One pin design is wanted for six unpowered swivels in an exoskeleton: two at the pelvis, two behind the hips and two at the shoulders. Lengths run along the pin from the face under its head, in mm.
- Fork: two arms 10 thick, 70 over their outer faces, with 20 bores.
- Between them turns a tongue on two lined 20 bushes, each 15 long, centred about 16 either side of the middle.
- The pin must stay still in the fork while the tongue turns.
- Far end: a 3 thick washer or bar with a bore of 16.2 to 17, then an M16 × 1.5 nut 8 high.
- At the shoulders the head takes a magnet holder with an 11 spigot, 3.5 long.
- Peak load: a tilting moment of 625 N m.
- Thirty a year.

The moment reaches the fork as 625 / 0.060 = 10.4 kN at each arm. With 14 mm from there to the bush's middle, the pin bends under about 147 N m. A 20 mm pin with a 9 mm bore sees 195 MPa, so hollowing it saves weight at little cost in strength.

I turn it from 42CrMo4, then harden and grind the bearing length, because the lined bushes need a hard, smooth surface. It finishes at 19.97 mm.

The shoulder before the thread lies 0.1 mm inside the fork's outer face. The nut first nips the fork, which stops the pin turning, and then seats its washer on the shoulder, so it cannot squeeze the fork further.

The head is 28 mm across and 4 mm high, with two flats 24 mm apart for a spanner. An 11 mm seat in it takes the magnet holder. All six pins have it, which keeps them interchangeable.

The part in OpenSCAD (millimetres):

```openscad
// Swivel pin. At the shoulders, the seat in its head takes the holder of the encoder's magnet.

$fn = 96;
eps = 0.01;

LEAD_IN = 0.5;
PIVOT_HOLLOW = 11;
SWIVEL_HOLLOW = 9;
PIN_HEAD = 4;
RELIEF_WIDTH = 2.5;
PIN_NIP = 0.1;
SWIVEL_D = 20;
SWIVEL_OUT = 35;
SWIVEL_HEAD = 28;
THREAD = 16;
PITCH = 1.5;
NUT = 8;     // ISO 4035: height
WASHER = 3;  // ISO 7089: thickness

// A hardened pin in shear, with its head at z = 0. The nut nips the fork enough to keep the pin from turning, and then its washer seats on the shoulder.
module headed_pin(d, grip, head, thread, pitch, hollow) {
    r = d / 2 - 0.015;
    t = thread / 2;
    neck = PIN_NIP - grip;
    end = neck - WASHER - NUT - 2;
    root = t - 0.7 * pitch;

    difference() {
        rotate_extrude()
            polygon([
                [hollow / 2, PIN_HEAD],
                [head / 2 - LEAD_IN, PIN_HEAD],
                [head / 2, PIN_HEAD - LEAD_IN],
                [head / 2, 0],
                [r, 0],
                [r, neck + 0.2],
                [r - 0.2, neck],
                [root, neck],
                [root, neck - RELIEF_WIDTH],
                [t, neck - RELIEF_WIDTH],
                [t, end + 1],
                [t - 1, end],
                [hollow / 2, end]
            ]);

        // flats on the head
        for (way = [0, 1])
            mirror([way, 0, 0])
                translate([head / 2 - 2, -head, 1])
                    cube([head, 2 * head, PIN_HEAD - 1 + eps]);
    }
}

difference() {
    headed_pin(SWIVEL_D, 2 * SWIVEL_OUT, SWIVEL_HEAD, THREAD, PITCH, SWIVEL_HOLLOW);
    cylinder(d = PIVOT_HOLLOW, h = PIN_HEAD + eps);
}
```
